- Holds a plastic water tank down on a sweeper's deck, and keeps it from sliding sideways. Other parts hold it fore and aft.
- Datum: the deck's top and the tank's middle.
- Tank: 440 mm wide, 310 mm high, 22 kg full. It swells and shrinks with heat.
- Deck: one M6 thread each side, 242 mm from the middle and 34 mm ahead of it.
- Frame tube: welded to the deck on the right, its face 13 mm beyond that side's thread.
- Filler neck: on top, its edge 21 mm behind the line through the two threads.
- Padding: 10 mm foam on top, to be squeezed to 7 mm; 4 mm foam at the sides, 45 mm up, to be squeezed to 3.
- Loads: 110 N upward on rough ground, 65 N sideways in bends.
- Damp. 200 a year.

A strap bent from one strip, like a bridge over the tank, holds it with two screws and lifts off for cleaning. The padding fixes its inside: 446 mm wide and 317 mm high, so foam and not steel meets the plastic, and the tank can swell.

The neck limits the strip's width. At 30 mm it leaves 6 mm to the neck's edge.

Thickness comes from the lift. Taken as a simple beam, 110 N spread over 446 mm gives 6.1 N m, and 3 mm of S235 sees 136 MPa. The side load acts only 45 mm above the foot: 2.9 N m, or 65 MPa.

Each foot turns outward by 30 mm and has a 6.6 mm hole. The right one ends 2 mm short of the frame tube. Four bends with one inside radius finish the laser-cut strip, which is then powder coated.

The part in FreeCAD (millimetres):

```python
"""Tank strap. Its origin lies on the deck's top, midway between the two threads: 34 ahead of the tank's middle. y runs to the rear."""

import FreeCAD as App
import Part
from FreeCAD import Vector

PLATE_T = 3
CLEAR = {3: 3.4, 4: 4.5, 5: 5.5, 6: 6.6, 8: 9, 10: 11}  # ISO 273 medium
WELD_NUT = {5: (15.5, 0.8, 8, 5), 6: (18.5, 0.8, 10, 7), 8: (22.5, 1, 13, 10), 10: (26.5, 1.2, 16, 13)}  # ISO 21670: flange, its thickness, flats, height
SEAL_GAP = WELD_NUT[6][3]
TANK = (440, 164, 310)
TANK_X = -75
TANK_PLAY = 3
SIDES = (-1, 1)  # right, left


def paired(half):
    """A symmetric outline from its half at positive u."""
    return [*half, *((-c[0], *c[1:]) for c in reversed(half))]


def bend(shape, corners, r):
    """Rounds the edges along y that pass through the corners, given as x and z."""
    spots = [Vector(x, 0, z) for x, z in corners]
    edges = [e for e in shape.Edges if any((e.CenterOfMass - p).Length < 1e-3 for p in spots)]
    return shape.makeFillet(r, edges)


TANK_STRAP_Y = -34
TANK_HOLES = [(TANK_X + s * (TANK[0] / 2 + 22), TANK_STRAP_Y) for s in SIDES]

half = TANK[0] / 2 + TANK_PLAY
top = TANK[2] + SEAL_GAP
under = paired([(-half - 30, 0), (-half, 0), (-half, top)])
over = paired([(-half - 30, PLATE_T), (-half - PLATE_T, PLATE_T), (-half - PLATE_T, top + PLATE_T)])

points = [Vector(x, -15, z) for x, z in under + over[::-1]]
strap = Part.Face(Part.makePolygon(points + points[:1])).extrude(Vector(0, 30, 0))

# bends have an inside radius of 1.25 t
strap = bend(strap, [over[1], under[2], under[3], over[4]], 1.25 * PLATE_T)
strap = bend(strap, [under[1], over[2], over[3], under[4]], 2.25 * PLATE_T)

holes = [Part.makeCylinder(CLEAR[6] / 2, 10, Vector(x - TANK_X, 0, -5)) for x, _ in TANK_HOLES]
strap = strap.cut(holes)

result = strap
Part.show(result)
```
